Each rotor arm of a spraying drone plugs onto a hollow socket, which leads its wires and, on four arms, a hose into the body; 360 are needed a year. Measured along the arm from the body's centre line, the socket seats at 176 mm in a bulkhead bore of 65.3 mm that ends at 194, with a 3 mm pin from one side at 186, passes a nylon stub bored 69 mm from 252 to 312, and enters the arm's 65 mm H8 bore, which stops at 312 and needs 80 mm of guidance. Two M4 lock screws with sealing rings meet it at 356 mm from above and below, a connector carrier of 62.3 mm with three 4.8 mm lugs at 0° and ±140° sits in its outer end, wires and hose leave to both sides at 226 mm through 22 mm grommets, spray must stay out of the joint, and the rotor lifts with 100 N at 800 mm.

The fit in the arm decides the process: a round, accurate spigot means turning, here from thick 6061 tube. Bore and outside are 62.6 and 65 mm. Even if the stub carried nothing, the moment at the bulkhead is 100 N x 0.606 m = 61 N m, or 16 MPa in that 1.2 mm wall.

A 68.7 mm collar from 292 to 312 mm fills the stub but for a bond gap, and its end face is the arm's stop. Beyond it the spigot is 64.92 mm, so it slides in the H8 bore after anodising.

The thin wall cannot hold threads or a seal. Between 347 and 360 mm I leave a land bored 56.6 mm, about 4 mm thick. It takes M6 x 0.75 holes for steel M4 inserts, which survive daily use, and the groove for a 62 x 1.5 O-ring, squeezed by 0.3 mm.

Three 5 mm notches in the end set the carrier's depth and angle. The 22 mm side holes lie near the neutral axis for lift, where they cost little strength.

CAD program (CadQuery, mm):

```python
"""Socket. z runs out along the arm from the body's centre line, and x points up."""

import cadquery as cq

STUB_END = 312
ARM_D = 72
PIN_HOLE = 3.05
SOCKET_PIN_X = 186
LOCK_X = 356
INSERT_D = 6
SPIGOT_D, SPIGOT_L, SPIGOT_PLAY, SOCKET_BORE = 65, 80, 0.08, 62.6  # H8/e7, with room for the anodising
COLLAR_D = 68.7
COLLAR_L = 20
LAND_FROM, LAND_TO, LAND_BORE, SEAL_X, SEAL_GROOVE = 347, 360, 56.6, 349.5, 2
WAY_X = 226
WAY_D = 22
KEYS_AT, KEY_W, KEY_L = (0, 140, -140), 5, 2.5  # three lugs in notches give each carrier its depth and its angle
SPIGOT_END = STUB_END + SPIGOT_L
BULKHEAD_X = 184
BULKHEAD_T = 20
BULKHEAD_LIP = 2

SOCKET_FROM = BULKHEAD_X - BULKHEAD_T / 2 + BULKHEAD_LIP


def key_notches(body, end):
    inner = SOCKET_BORE / 2 - 2
    notch = cq.Workplane("XY", origin=(inner, 0, end - KEY_L)).box(
        ARM_D / 2 - inner, KEY_W, KEY_L, centered=(False, True, False)
    )
    for a in KEYS_AT:
        body = body.cut(notch.rotate((0, 0, 0), (0, 0, 1), a))
    return body


r, bore, land, fit = SPIGOT_D / 2, SOCKET_BORE / 2, LAND_BORE / 2, (SPIGOT_D - SPIGOT_PLAY) / 2
part = (
    cq.Workplane("XZ")
    .polyline([
        (bore, SOCKET_FROM),
        (r - 0.4, SOCKET_FROM),
        (r, SOCKET_FROM + 0.4),
        (r, STUB_END - COLLAR_L - 3),
        (COLLAR_D / 2, STUB_END - COLLAR_L),
        (COLLAR_D / 2, STUB_END),
        (fit, STUB_END),
        (fit, SPIGOT_END - 1.5),
        (fit - 0.5, SPIGOT_END),
        (bore, SPIGOT_END),
        (bore, LAND_TO + 2),
        (land, LAND_TO),
        (land, LAND_FROM),
        (bore, LAND_FROM - 2),
    ])
    .close()
    .revolve(360, (0, 0, 0), (0, 1, 0))
)
part = part.cut(
    cq.Workplane("XY", origin=(0, 0, SEAL_X - SEAL_GROOVE / 2))
    .circle(COLLAR_D / 2)
    .circle(bore)
    .extrude(SEAL_GROOVE)
)  # for a 62 x 1.5 O-ring
part = part.cut(cq.Workplane("XZ", origin=(0, 0, WAY_X)).circle(WAY_D / 2).extrude(SPIGOT_D, both=True))
part = part.cut(cq.Workplane("YZ", origin=(0, 0, LOCK_X)).circle(INSERT_D / 2).extrude(SPIGOT_D, both=True))
part = part.cut(cq.Workplane("XZ", origin=(0, 0, SOCKET_PIN_X)).circle(PIN_HOLE / 2).extrude(SPIGOT_D))
part = key_notches(part, SPIGOT_END)

result = part
```
